- The barrel of a robot's driven wheel: it carries the tyre outside and the gear's ring inside.
- Datum: z runs outward from the wheel's inboard face.
- Inboard cover: spigot 88.9 mm across, z = 6 to 9; its flange seats at z = 6, with six M3 screws on a radius of 50.
- Ring gear: 95.09 mm over its knurl, z = 54 to 66, pressed in.
- Outboard disc: spigot 95.56 mm across, seated at z = 76, with ten M3 screws on a radius of 51.
- A rotor 86 mm across turns inside, z = 18.5 to 41.
- Tyre: solid rubber with a free bore of 129 mm from z = 9 to 15 and 109 mm beyond. It must sit tight but stay changeable.
- Inboard tyre ring: bore 116.2 mm, seated at z = 9, with ten M3 screws on a radius of 61.5.
- Loads: 11 N m peak, and knocks of 1 kN at the tyre.
- Outdoors; 800 a year.

Everything here is round and must run true, so the shell is turned from 6061 tube, and its 26 tapped holes are drilled in a jig.

The bore is 89 mm, which clears the rotor by 1.5 mm all round and takes the cover's spigot. At z = 54 it steps up to 95.0 mm. The step stops the ring gear, which goes in with 0.09 mm of interference and bites with its knurl. Beyond z = 66 the bore opens to 95.6 mm for the disc, so the gear passes freely until it reaches its own seat.

Outside, the tyre's seat is 112 mm across, which stretches the rubber by 3 mm. A lip of 132 mm, from z = 9 to 15, fills the tyre's wider recess and keeps it from sliding inboard. At 6 mm thick it also gives the inboard ring's screws enough thread.

The wall is 11.5 mm, or 8.5 over the gear, so the M3 holes fit inside it from both ends. Powder coat covers the rest; seats and threads stay bare.

The model, in CadQuery:

```python
"""Hub shell."""

from math import dist
import cadquery as cq

PITCH = {3: 0.5, 4: 0.7, 5: 0.8}
SEAT_R, LIP_R, RING_SEAT_R, SHELL_BORE = 56, 66, 47.5, 44.5
OUTER_SCREW_R, INNER_SCREW_R, RIM_SCREWS, INNER_PHASE = 51, 61.5, 10, 8
COVER_SCREW_R = 50
COVER_SCREWS = 6
COVER_PHASE = 30
SHELL_Z = (6, 76)
LIP_Z = (9, 15)
GEAR_Z = (54, 65.5)
DISC_SEAT_R = RING_SEAT_R + 0.3


def chamfered(points):
    """A profile of (radius, z) corners; a third number chamfers that corner."""
    out = []
    for before, (r, z, *size), after in zip([points[-1], *points], points, [*points[1:], points[0]]):
        for other in (before, after) if size else ():
            part = size[0] / dist((r, z), other[:2])
            out.append((r + (other[0] - r) * part, z + (other[1] - z) * part))
        if not size:
            out.append((r, z))
    return out


def turned(points):
    """A turned piece: its half section revolved about z."""
    return cq.Workplane("XZ").polyline(chamfered(points)).close().revolve(360, (0, 0, 0), (0, 1, 0))


HUB_SHELL = [(SHELL_BORE, SHELL_Z[0], 0.5), (58, SHELL_Z[0], 0.4), (58, LIP_Z[0]), (LIP_R, LIP_Z[0], 0.4), (LIP_R, LIP_Z[1], 0.4), (SEAT_R, LIP_Z[1]),
             (SEAT_R, SHELL_Z[1], 0.5),
             (DISC_SEAT_R, SHELL_Z[1], 0.5), (DISC_SEAT_R, GEAR_Z[1] + 0.5), (RING_SEAT_R, GEAR_Z[1] - 0.5), (RING_SEAT_R, GEAR_Z[0]), (SHELL_BORE, GEAR_Z[0], 0.3)]
RIM_TAP_DEPTH = 8
COVER_TAP_DEPTH = 9


def tapped(d, way, depth):
    """A blind tapped hole with the tapping drill's run-out."""
    core, deep = (d - PITCH[d]) / 2, depth + 3 * PITCH[d]
    profile = [(0, 0), (d / 2, 0), (d / 2, depth), (core, depth), (core, deep), (0, deep + 0.6 * core)]
    return turned([(r, way * z) for r, z in profile]).val()


rim_tap = tapped(3, -1, RIM_TAP_DEPTH)
rim_taps = (
    cq.Workplane("XY", origin=(0, 0, SHELL_Z[1]))
    .polarArray(OUTER_SCREW_R, 0, 360, RIM_SCREWS)
    .eachpoint(lambda loc: rim_tap.moved(loc), True)
)
cover_tap = tapped(3, 1, COVER_TAP_DEPTH)
cover_taps = (
    cq.Workplane("XY", origin=(0, 0, SHELL_Z[0]))
    .polarArray(COVER_SCREW_R, COVER_PHASE, 360, COVER_SCREWS)
    .eachpoint(lambda loc: cover_tap.moved(loc), True)
)

shell = (
    turned(HUB_SHELL)
    .cut(rim_taps)
    .cut(cover_taps)
    .copyWorkplane(cq.Workplane("XY", origin=(0, 0, LIP_Z[1])))
    .polarArray(INNER_SCREW_R, INNER_PHASE, 360, RIM_SCREWS)
    .hole(3)
)

result = shell
```
